A drone's right rear leg must be joined to the underside of its frame.

Datum: where the leg's axis meets the level underside; x outward, y rearward.
- Leg: aluminium tube, 34.9 mm outside, 1.6 mm wall. Going down 100 mm it runs 22.5 mm outward and 59 mm rearward. It ends 48 mm from the datum along its axis, and has 4.2 mm cross holes 22 and 50 mm from that end, square to the plane of the front and rear legs.
- Frame: two M6 bolts come down through it at (21, 49) and (−12, −37), with nuts below.
- Load: landing at 2 g and 175 kg on four legs, 860 N upward. Skid and crossbars take the spreading forces. In flight the full tank, which stands on the crossbars, pulls the legs downward: with the landing gear up to 120 kg, or 2.4 kN in all at 2 g.
- Outdoors; 20,000 a year.

The leg leans 32° from vertical, so 860 N upward is about 1.0 kN along the tube. Two small cross bolts would bear that, but I want more in hand for a hard landing on one leg. So a shoulder inside the sleeve stops the tube's end, whose 168 mm² then press with 6 MPa. The M4 cross bolts keep the leg in, and in flight they carry its share of the tank. Even if one leg took all 2.4 kN, 2.8 kN along the tube, their four shear sections of 8.8 mm² would see 79 MPa and the tube's holes 109 MPa, which steel bolts and a 6061-T6 tube bear.

The sleeve is 112 mm long and holds the tube over 64 mm, with both cross bolts in that length. Its wall is about 4 mm at the shoulder and 3.6 mm at the mouth. The bore is 35.1 mm, a free fit for the tube.

On top, a level plate 7 mm thick spreads to the two M6 bolts. Its underside is level as well, so the nuts sit flat although the sleeve leaves at an angle.

I die-cast it in A380 with the die opening along the leg. Sleeve and hollow then need no slide, and bore and bolt holes are finished afterwards.

The model, in FreeCAD:

```python
"""Rear socket right.

The origin is the datum, but z runs up along the leg, so the level plate lies aslant by 32 degrees.
Plate corners and frame bolts are given in the drone's coordinates, where the datum is at (212, 67, 669.9).
"""

import math
import FreeCAD as App
import Part
from FreeCAD import Vector

CAST_DRAFT = 1.5
CLEAR = {2.5: 2.9, 2.9: 3.4, 3: 3.4, 4: 4.5, 4.2: 4.7, 5: 5.5, 6: 6.6, 8: 8.4}


def slope(angle):
    return math.tan(math.radians(angle))


STOCK = 0.5  # left on cast faces that are machined
REAR_LEG_BOLTS = [(233, 116), (200, 30)]
LEG_D = 34.925
LEG_LEAN = 12.7
LEG_TOP_X, LEG_TOP_Y = 212, 67
LEG_RAKE = 0.59
SOCKET_L, SOCKET_STOP, SOCKET_D, SOCKET_PLATE, SOCKET_BOLTS, LEG_PLAY = 112, 48, 45, 7, (70, 98), 0.15


def outline(points, z, inset=0):
    """A closed wire at height z through corners (x, y, radius), moved inwards by inset."""
    spots, runs = [Vector(x, y, z) for x, y, radius in points], []
    for k, here in enumerate(spots):
        radius = points[k][2]
        a = (spots[k - 1] - here).normalize()
        b = (spots[(k + 1) % len(spots)] - here).normalize()
        half = a.getAngle(b) / 2
        reach = radius / math.tan(half)
        inward = (a + b).normalize()
        centre = here + inward * (radius / math.sin(half))
        run = [here + a * reach, centre - inward * radius, here + b * reach]
        runs.append([centre + (p - centre) * ((radius - inset) / radius) for p in run])
    edges = []
    for run, following in zip(runs, runs[1:] + runs[:1]):
        edges.append(Part.Arc(*run).toShape())
        edges.append(Part.LineSegment(run[-1], following[0]).toShape())
    return Part.Wire(edges)


def turned(profile):
    """Revolves a profile of (radius, height) about the z axis."""
    points = [Vector(r, 0, z) for r, z in profile]
    face = Part.Face(Part.makePolygon(points + points[:1]))
    return face.revolve(Vector(0, 0, 0), Vector(0, 0, 1), 360)


# On the right leg's axis: z up along the leg, x square to the plane of the front and rear legs.
HOOP_NORMAL = Vector(1, 0, slope(LEG_LEAN)).normalize()
leg_up = Vector(-slope(LEG_LEAN), -LEG_RAKE, 1).normalize()
leg_rotation = App.Rotation(HOOP_NORMAL, leg_up.cross(HOOP_NORMAL), leg_up, "ZXY")

# From level coordinates about the datum to the part's own
level = App.Placement(Vector(0, 0, 0), leg_rotation.inverted())

SOCKET_PLATE_CORNERS = [(222, 137, 12), (251, 125, 12), (243, 56, 24), (210, 10, 12), (184, 20, 10), (184, 78, 24)]

# A sleeve on a leg under a level plate; the die opens along the leg.
corners = []
for x, y, radius in SOCKET_PLATE_CORNERS:
    seen = level.multVec(Vector(x - LEG_TOP_X, y - LEG_TOP_Y, 0))
    corners.append((seen.x, seen.y, radius))
plate = Part.makeLoft([outline(corners, 60), outline(corners, -60, 120 * slope(CAST_DRAFT))], True, True)
below = Part.makeBox(600, 600, 300, Vector(-300, -300, -300 - SOCKET_PLATE)).transformed(level.toMatrix())
above = Part.makeBox(600, 600, 300, Vector(-300, -300, 0)).transformed(level.toMatrix())

r = SOCKET_D / 2
sleeve = turned([(0, 20), (r, 20), (r - (SOCKET_L + 20) * slope(0.6), -SOCKET_L), (0, -SOCKET_L)])
casting = plate.cut(below).fuse(sleeve).removeSplitter().cut(above)

bore = (LEG_D + LEG_PLAY) / 2 - 0.3
casting = casting.cut(turned([
    (0, 20),
    (bore + 1.6, 20),
    (bore, 6 - SOCKET_STOP),
    (14.5, 4 - SOCKET_STOP),
    (14.3, -SOCKET_STOP - STOCK),
    (bore - 1, -SOCKET_STOP - STOCK),
    (bore, -SOCKET_L),
    (0, -SOCKET_L),
]))

# Bored sleeve
r = (LEG_D + LEG_PLAY) / 2
part = casting.cut(turned([(0, -SOCKET_STOP), (r, -SOCKET_STOP), (r, 0.5 - SOCKET_L), (r + 0.5, -SOCKET_L), (0, -SOCKET_L)]))

# Frame bolts, square to the level plate
for x, y in REAR_LEG_BOLTS:
    drill = Part.makeCylinder(CLEAR[6] / 2, SOCKET_PLATE + 2, Vector(x - LEG_TOP_X, y - LEG_TOP_Y, -SOCKET_PLATE - 1))
    part = part.cut(drill.transformed(level.toMatrix()))

# Cross holes through the sleeve
for s in SOCKET_BOLTS:
    part = part.cut(Part.makeCylinder(4.2 / 2, SOCKET_D + 2, Vector(-SOCKET_D / 2 - 1, 0, -s), Vector(1, 0, 0)))

result = part.removeSplitter()
Part.show(result)
```
